- A fixed stop at the end of a robot elbow's travel: a rubber buffer on the moving arm runs against it.
- Datum: the face of the lug that holds it, on the pin's axis.
- The lug is cast aluminium that may bear about 180 MPa. It has a 16 mm bore, 41 mm deep, with an M8 thread below that and a 0.5 mm chamfer at its mouth.
- The buffer is 30 mm across; its centre strikes 18 mm out from the lug's face.
- Worst blow: about 16 kN across the pin, at full speed with full load. It is rare, and the pin must not break or come loose.
- The moving arm passes 35 mm out from the lug's face.
- Dust and spatter. 800 a year, two in each robot.

The soft lug decides the length in the bore. With 40 mm of shank, of which 39 bear between the chamfers, the pressure at the bore's mouth is 16000/(16 × 39) × (1 + 6 × 38/39) = 176 MPa. With 30 mm it would be over 250, and the lug would give.

The blow bends the shank with 16 kN × 18 mm = 288 N m at the lug's face, and with about 345 N m some 7 mm inside. With its 9 mm bore that is about 955 MPa in the outer fibre, above yield for quenched and tempered 42CrMo4. The section turns fully plastic only at about 420 N m, so a full blow may leave a slight set but doesn't break the pin. Mild steel would fold.

Outside the lug the pin is 20 mm thick, with a shoulder to sit on, and 32 mm high, which backs nearly the whole buffer and leaves 3 mm to the arm. A long M8 screw goes through, its head sunk in a 14 mm counterbore. Turned from bar and blackened.

At the corner under the shoulder the blow bends the shank to about 800 MPa, and a crack could start there if it were sharp: it has a radius of 0.4 mm, which the chamfer at the bore's mouth clears. Between the chamfers the shoulder rests on a ring of only 17 to 19 mm, 57 mm². At the 40 N m usual for its class 12.9 the screw would pull with about 26 kN and press it into the lug at some 460 MPa, so the lug would give and the screw slacken. It is therefore set to 12 N m, which makes it about 140 MPa, and with thread locker.

The model, in CadQuery:

```python
"""J3 stop pin."""

import cadquery as cq

CLEAR = {3: 3.4, 4: 4.5, 5: 5.5, 6: 6.6, 8: 9, 10: 11, 12: 13.5, 14: 15.5}  # clearance holes
SLIP = 0.02  # off the radius of a spigot
LEAD = 0.5  # lead-in chamfer

J3_PIN_D = 20
J3_PIN_SHANK, J3_PIN_DEPTH, J3_PIN_HEIGHT = 16, 40, 32
J3_PIN_SCREW_SEAT = J3_PIN_HEIGHT - 8  # its M8 is set to 12 N m, with thread locker: more would press the shoulder into the lug
J3_PIN_ROOT = 0.4  # radius under the shoulder; the chamfer at the bore's mouth clears it

shank = (
    cq.Workplane("XY")
    .circle(J3_PIN_SHANK / 2 - SLIP)
    .extrude(-J3_PIN_DEPTH)
    .faces("<Z")
    .edges()
    .chamfer(LEAD)
)
pin = (
    cq.Workplane("XY")
    .circle(J3_PIN_D / 2)
    .extrude(J3_PIN_HEIGHT)
    .edges("%CIRCLE")
    .chamfer(LEAD)
    .union(shank)
)

smallest = cq.selectors.RadiusNthSelector(0)
pin = (
    pin.faces(">Z")
    .workplane(origin=(0, 0, J3_PIN_HEIGHT))
    .cboreHole(CLEAR[8], 14, J3_PIN_HEIGHT - J3_PIN_SCREW_SEAT)
    .edges(smallest)  # both ends of the screw's clearance hole
    .chamfer(LEAD)
    .faces(">Z")
    .edges(smallest)  # mouth of the counterbore
    .chamfer(LEAD)
)

result = (
    pin.edges("%CIRCLE")
    .filter(lambda e: abs(e.Center().z) < 0.1 and e.radius() < J3_PIN_SHANK / 2)
    .fillet(J3_PIN_ROOT)  # the shoulder's inner edge
)
```
